Design the hub of a 140 x 40 mm drive wheel. A solid rubber tread is cured onto it, and must not creep round or sideways.

It mounts on a gearbox flange to ISO 9409-1-31.5-4-M5: 40 mm across, four M5 threads 10 deep, and a 5 H7 pin hole on the same circle, 45 degrees from a screw. Datum: the flange's face, outwards positive. The flange stands 4 mm proud of the gearbox's nose, which is 58 mm across and runs back to -42. The tread's middle lies at -5, so the hub must pass over the nose. Nothing may stand out beyond +15, the wheel's outer face.

The wheel carries up to 430 N and 25 N m, in dust. The wheel must come off from outside. Ten a year.

A hub that reaches back over a gearbox is a turned cup. I turn it from 6061: a rim of 104 mm, hollowed to 84, which leaves 13 mm round the nose, and a web that stays 1 mm off its end.

The web has a 40 mm seat that centres on the flange. Four M5 screws clamp 8.5 mm of metal, with their heads in a recess 5 mm deep. The peak torque asks 25 / 0.01575 = 1,590 N at the screw circle. Four screws at about 5 kN with a friction of 0.15 hold 3,000 N. A 5 mm pin seat, 6.5 deep, sets the angle; a 3.4 mm hole behind it lets the pin be knocked out.

For the rubber, a rib 10 mm wide stands up to 120 mm diameter, with twelve 5 mm holes. The rubber flows through them, so it is locked round the rim as well as across it. Inner rim, hollow and seat are turned in one chucking, so they run true to each other.

The model, in CadQuery:

```python
"""Wheel hub. z runs outwards along the axle; the flange's face, the brief's datum, lies at z = 54."""

import math
import cadquery as cq

CLEAR = {3: 3.4, 4: 4.5, 5: 5.5, 6: 6.6, 8: 9}  # clearance holes, ISO 273 medium
LEAD_IN = 0.5  # chamfer of seats and shaft ends
WHEEL_W = 40
FACE_X = 269
WHEEL_X = 318
HUB_D, DISH_D, DISH_H = 104, 88, 1.5
OUTPUT_D = 40
OUTPUT_OUT = 54
OUTPUT_CIRCLE = 31.5
HOLLOW_D, HOLLOW_OUT, HUB_BORE, RECESS_D, RECESS_OUT = 84, 51, 20, 44, 62.5
HUB_DOWEL_DEPTH, KNOCK_OUT_D = 6.5, 3.4  # the pin stops on a shoulder, and is shut in once the wheel is on
RIB_D, RIB_W, ANCHOR_D, ANCHOR_CIRCLE, ANCHORS = 120, 10, 5, 112, 12  # a pierced rib locks the tread, round the rim and across it
HUB_IN, HUB_OUT = WHEEL_X - WHEEL_W / 2 - FACE_X, WHEEL_X + WHEEL_W / 2 - FACE_X
DOWEL_D = 5
on_output = lambda angle: (OUTPUT_CIRCLE / 2 * math.cos(math.radians(angle)), OUTPUT_CIRCLE / 2 * math.sin(math.radians(angle)))
WHEEL_SCREWS, WHEEL_DOWEL = [on_output(angle) for angle in (45, 135, 225, 315)], on_output(0)


def tread_rib():
    """The hub's rib, about the middle of the tread."""
    return (
        cq.Workplane("XY")
        .circle(RIB_D / 2)
        .circle(HOLLOW_D / 2)
        .extrude(RIB_W / 2, both=True)
        .faces(">Z")
        .workplane(origin=(0, 0, 0))
        .polarArray(ANCHOR_CIRCLE / 2, 0, 360, ANCHORS)
        .hole(ANCHOR_D)
    )


seat = OUTPUT_D / 2
hub = (
    cq.Workplane("XZ")
    .polyline([
        (HOLLOW_D / 2, HUB_IN),
        (HUB_D / 2, HUB_IN),
        (HUB_D / 2, HUB_OUT),
        (DISH_D / 2, HUB_OUT),
        (DISH_D / 2 - DISH_H, HUB_OUT - DISH_H),
        (RECESS_D / 2, HUB_OUT - DISH_H),
        (RECESS_D / 2, RECESS_OUT),
        (HUB_BORE / 2, RECESS_OUT),
        (HUB_BORE / 2, OUTPUT_OUT),
        (seat, OUTPUT_OUT),
        (seat, HOLLOW_OUT + LEAD_IN),
        (seat + LEAD_IN, HOLLOW_OUT),
        (HOLLOW_D / 2, HOLLOW_OUT),
    ])
    .close()
    .revolve(360, (0, 0, 0), (0, 1, 0))
    .union(tread_rib().translate((0, 0, WHEEL_X - FACE_X)))
)

outer_face = cq.Workplane("XY", origin=(0, 0, HUB_OUT))
hub = hub.copyWorkplane(outer_face).pushPoints(WHEEL_SCREWS).hole(CLEAR[5])

# the dowel's hole is drilled outwards from the flange's face
dowel_face = cq.Workplane(cq.Plane(origin=(*WHEEL_DOWEL, OUTPUT_OUT), xDir=(1, 0, 0), normal=(0, 0, -1)))
hub = (
    hub.copyWorkplane(dowel_face)
    .pushPoints([(0, 0)])
    .cskHole(DOWEL_D, DOWEL_D + 2 * LEAD_IN, 90, HUB_DOWEL_DEPTH)
)
hub = hub.copyWorkplane(outer_face).pushPoints([WHEEL_DOWEL]).hole(KNOCK_OUT_D)

# the drill's cone is the shoulder
drill_tip = cq.Solid.makeCone(
    DOWEL_D / 2 - 0.1,
    0,
    0.3 * (DOWEL_D - 0.2),
    pnt=cq.Vector(*WHEEL_DOWEL, OUTPUT_OUT + HUB_DOWEL_DEPTH),
    dir=cq.Vector(0, 0, 1),
)
hub = hub.cut(cq.Workplane(obj=drill_tip))

result = hub
```
